This shaft links the first and second gear stages that tilt a robot's wrist. Positions run along it from the outer end of the first bearing.

- Taper roller bearings of 20 mm bore, 15 mm wide, at 0 to 15 mm and 66 to 81 mm
- Driven by a wheel of 26 mm bore, 16 mm wide, at 18 to 34 mm, with an 8 mm keyway
- Drives a wheel of module 2.5, 62 teeth, profile shift −0.4, face from 49 to 65 mm, at 95 mm between centres; the ratio is 62:14
- Torque 66 N m steady and 130 N m at peak, both ways, at up to 370 rpm
- Runs in gear oil

The shop cannot grind teeth after hardening. The wheel must not creep on the shaft over years of reversals. Quantity: 1,500 a year.

A 14-tooth pinion of module 2.5 is too small to bore for a 26 mm shaft, so it is cut on the shaft itself. At peak its teeth carry 130 / 0.0175 = 7.4 kN. That calls for a hard skin on a tough core: 16MnCr5, turned, hobbed and case-hardened, with the seats ground afterwards. The flanks stay as hobbed, so the teeth are thinned by 0.05 mm to keep the mesh free.

A shift of +0.4 strengthens the small pinion's roots and matches the wheel at 95 mm. The pinion runs from 48 to 65 mm. The 30 mm neck beside it lies below the 30.75 mm root, so the hob runs out freely, and its shoulder stops the driven wheel at 34 mm.

The wheel goes on hot over a seat 0.06 mm oversize. Heat alone would have to reach 220 °C just to open the bore that far, and would soften the wheel's case-hardened teeth. So the wheel is heated to 170 °C, which opens it by 0.045 mm, and is pressed on over the 0.015 mm that remain. That takes some 9 kN, and 35 kN if the wheel cools on the way. The shaft is not chilled in liquid nitrogen, which would make its hard skin brittle and its ground seats grow. The fit grips well above the peak torque, and an 8 × 7 mm key backs it up.

The model, in CadQuery:

```python
"""Tilt first shaft, about z. The outer end of the first bearing, the brief's zero, lies at z = 109."""

import math
import cadquery as cq

LEAD = 0.8  # lead-in chamfer of bores and shaft ends
SHRINK = 0.06
BEARING_PRESS = 0.02  # interference of bearing rings: m5 on shafts, N7 in housings


def polar(r, degrees):
    return r * math.cos(math.radians(degrees)), r * math.sin(math.radians(degrees))


FINE = 0.05
MODULE, TEETH, SHIFT = 2.5, 14, 0.4
PITCH = MODULE * TEETH / 2
TIP = PITCH + MODULE * (1 + SHIFT)
ROOT = TIP - 2.25 * MODULE


def toothed(z):
    """The outline of a gear with 20 degree involute teeth, one of them on +x."""
    alpha = math.radians(20)
    base = PITCH * math.cos(alpha)
    half = (math.pi / 2 + 2 * SHIFT * math.tan(alpha) - FINE / MODULE) / TEETH + math.tan(alpha) - alpha
    radii = [base + (TIP - base) * f for f in (0, 0.12, 0.35, 0.65, 1)]
    flank = [(r, math.degrees(half - math.tan(math.acos(base / r)) + math.acos(base / r))) for r in radii]
    w0 = flank[0][1]
    outline = cq.Workplane("XY", origin=(0, 0, z)).moveTo(*polar(ROOT, -w0))
    for k in range(TEETH):
        a = 360 * k / TEETH
        up, down = ([polar(r, a + side * w) for r, w in flank] for side in (-1, 1))
        outline = (
            outline.lineTo(*up[0])
            .spline(up[1:], includeCurrent=True)
            .lineTo(*down[-1])
            .spline(down[-2::-1], includeCurrent=True)
            .lineTo(*polar(ROOT, a + w0))
            .lineTo(*polar(ROOT, a + 360 / TEETH - w0))
        )
    return outline.close()


GEAR_FLOOR = 124
SHAFT_5B_BEARING = (20, 42, 15)
WHEEL_5A_Y, WHEEL_5B_Y, SHAFT_5_TOP = (158, 174), (127, 143), 175

# A parallel key to DIN 6885, form A, on the +x side of its seat
KEY_SEAT, KEY_WIDTH, KEY_SUNK = 26, 8, 4
KEY_Z0, KEY_Z1 = WHEEL_5B_Y[0] + 1, WHEEL_5B_Y[1] - 1

journal = (SHAFT_5B_BEARING[0] + BEARING_PRESS) / 2
seat = (KEY_SEAT + SHRINK) / 2
bottom = GEAR_FLOOR - SHAFT_5B_BEARING[2]
top = SHAFT_5_TOP + SHAFT_5B_BEARING[2]
gear_start = WHEEL_5A_Y[0] - 1

shaft = (
    cq.Workplane("XZ")
    .polyline([
        (0, bottom),
        (journal - LEAD, bottom),
        (journal, bottom + LEAD),
        (journal, GEAR_FLOOR),
        (seat, GEAR_FLOOR),
        (seat, WHEEL_5B_Y[1]),
        (15, WHEEL_5B_Y[1]),
        (15, gear_start),
        (12.5, gear_start),
        (12.5, SHAFT_5_TOP),
        (journal, SHAFT_5_TOP),
        (journal, top - LEAD),
        (journal - LEAD, top),
        (0, top),
    ])
    .close()
    .revolve(360, (0, 0, 0), (0, 1, 0))
)

teeth = toothed(gear_start).extrude(WHEEL_5A_Y[1] - gear_start)

keyway = (
    cq.Workplane("YZ", origin=(KEY_SEAT / 2 - KEY_SUNK, 0, (KEY_Z0 + KEY_Z1) / 2))
    .slot2D(KEY_Z1 - KEY_Z0, KEY_WIDTH, 90)
    .extrude(2 * KEY_SUNK)
)

result = shaft.union(teeth).cut(keyway)
```
